Between a rocking drive carrier and its gear motor sits this plate, which takes a torque of up to 9 N m and closes the open end of the motor's sheet cover. From the output shaft's axis in the gearhead's mounting face (x along the rail, z up), the gearhead is 60 mm square about z 10 and 42 mm long, with M4 × 50 screws through it on a 70 mm circle at 45°, and has a 26 mm pilot 3 mm long round the shaft; the carrier's face lies 12 mm behind, with M5 threads at x ±18.5, z −7 and 14, and a bearing sleeve of 26 mm comes through from it. The cover, of 1.2 mm sheet, encloses x −33 to 51.8 and z −21.6 to 41.4; its front wall, x 51.8 to 53, ends at the gearhead's mounting face. It is fixed at its rear side and its floor, and must come off for service in a dusty shop; 300 plates a year.

Two faces 12 mm apart fix the thickness, so this is a flat plate milled from 6061 bar. One 26 mm bore takes both the gearhead's pilot and the bearing sleeve, which lines the motor up with the shaft it drives.

The gearhead covers the carrier screws, so their heads are countersunk flush. They share the torque at a radius of about 21 mm: 9,000 / (4 × 21.3) = 106 N each, which friction under the heads carries easily. The gearhead's own screws are 50 mm long and pass through 42 mm of gearhead, so 8 mm is left for the M4 threads in the plate.

The outline, 86 × 63 mm, fills the cover's mouth against dust and backs the end of its front wall. Four M4 threads in the rear and lower edges hold the cover. In a 12 mm edge each has 4 mm of metal on either side, and the screws can be reached without touching the motor.

The part in CadQuery (millimetres):

```python
"""Motor plate."""

from math import cos, radians, sin
import cadquery as cq


def polar(r, angle):
    return r * cos(radians(angle)), r * sin(radians(angle))


PITCH = {3: 0.5, 4: 0.7, 5: 0.8, 6: 1, 8: 1.25, 10: 1.5}
CLEARANCE = {3: 3.4, 4: 4.5, 5: 5.5, 6: 6.6, 8: 9}
SUNK_HEAD = 2.24  # ISO 10642, times the thread
B6000 = (10, 26, 8)
LEAD_IN = 0.5
CARRIER_SCREWS = [(x, z) for x in (-18.5, 18.5) for z in (-7, 14)]
MOTOR_PLATE_X, MOTOR_PLATE_Z, MOTOR_PLATE_T = (-33, 53), (-21.6, 41.4), 12
GEARHEAD_RISE = 10
GEARHEAD_SCREWS = [(x, z + GEARHEAD_RISE) for x, z in (polar(35, 45 + 90 * k) for k in range(4))]
HOOD_SIDE_SCREWS, HOOD_FLOOR_SCREWS = (0, 24), (-12, 40)


def tap(body, face, points, d, depth):
    """A blind thread, with its core hole three pitches deeper."""
    return (
        body.copyWorkplane(face)
        .pushPoints(points)
        .hole(d, depth)
        .copyWorkplane(face)
        .pushPoints(points)
        .hole(d - PITCH[d], depth + 3 * PITCH[d])
    )


# Each workplane faces out of the plate; on "ZX" the local coordinates are (z, x).
front = cq.Workplane("ZX")
side = cq.Workplane("ZY", origin=(MOTOR_PLATE_X[0], -MOTOR_PLATE_T / 2, 0))
floor = cq.Workplane("YX", origin=(0, -MOTOR_PLATE_T / 2, MOTOR_PLATE_Z[0]))

plate = (
    cq.Workplane("XY", origin=(MOTOR_PLATE_X[0], -MOTOR_PLATE_T, MOTOR_PLATE_Z[0]))
    .box(
        MOTOR_PLATE_X[1] - MOTOR_PLATE_X[0],
        MOTOR_PLATE_T,
        MOTOR_PLATE_Z[1] - MOTOR_PLATE_Z[0],
        centered=False,
    )
    # A fitting bore with its lead-in
    .copyWorkplane(front)
    .pushPoints([(0, 0)])
    .cskHole(B6000[1], B6000[1] + 2 * LEAD_IN, 90)
    .copyWorkplane(front)
    .pushPoints([(z, x) for x, z in CARRIER_SCREWS])
    .cskHole(CLEARANCE[5], SUNK_HEAD * 5, 90)
    .copyWorkplane(front)
    .pushPoints([(z, x) for x, z in GEARHEAD_SCREWS])
    .hole(4)
)
plate = tap(plate, side, [(z, 0) for z in HOOD_SIDE_SCREWS], 4, 8)
plate = tap(plate, floor, [(0, x) for x in HOOD_FLOOR_SCREWS], 4, 8)

result = plate
```
